- Holds down the fixed end of a webbing strap on a children's walking trainer: cuffs, foot straps, and the belt that carries the child.
- Webbing 2 mm thick and 38 mm wide, with two holes for the screws. The 80 mm belt gets two keepers side by side.
- Every place has a flat metal face with two M4 threads, 20 mm apart across the strap.
- Worst pull: 290 N along the strap. The belt hangs from a strap on each side, which bears 200 N, half the weight of a 40 kg child, and slopes 36 mm inward, away from the metal face, over a drop of 34 mm.
- Hands, clothes and disinfectant touch it daily.
- Twelve per trainer, 1,200 a year.

Two screws alone would pull on the webbing at two small holes. A plate across the full width clamps the weave as well. With 500 N of clamping and a friction of 0.3 on both faces, the strap holds 300 N before the screws bear on the holes at all, against 290 N of pull. That is barely enough; past it, the screws bear on the holes as well.

The plate is 38 mm long, as wide as the strap, and 14 mm the other way, which leaves nearly 5 mm of metal beside each 4.5 mm hole. It overhangs each screw by 9 mm. At 2 mm thick, that overhang bends to about 84 MPa at the hole from the clamping alone. The sloping strap also lifts the plate's edge with 210 N, which brings it to about 120 MPa, still well inside 6061.

One flat, symmetrical plate serves all twelve places and cannot be fitted the wrong way round. It is laser-cut with 3 mm corners, then tumbled so that no edge cuts webbing or skin, and anodised black.

CAD program (CadQuery, mm):

```python
"""Strap keeper. Clamps the fixed end of a strap across its width."""

import cadquery as cq

STRAP_W = 38
KEEPER_W, KEEPER_T, KEEPER_SCREW = 14, 2, 10
CLEAR = {3: 3.4, 4: 4.5, 5: 5.5, 6: 6.6, 8: 9}

keeper = (
    cq.Workplane("XY")
    .box(STRAP_W, KEEPER_W, KEEPER_T, centered=(True, True, False))
    .edges("|Z")
    .fillet(3)
    .faces(">Z")
    .workplane(origin=(0, 0, KEEPER_T))
    .pushPoints([(-KEEPER_SCREW, 0), (KEEPER_SCREW, 0)])
    .hole(CLEAR[4])
)

result = keeper
```
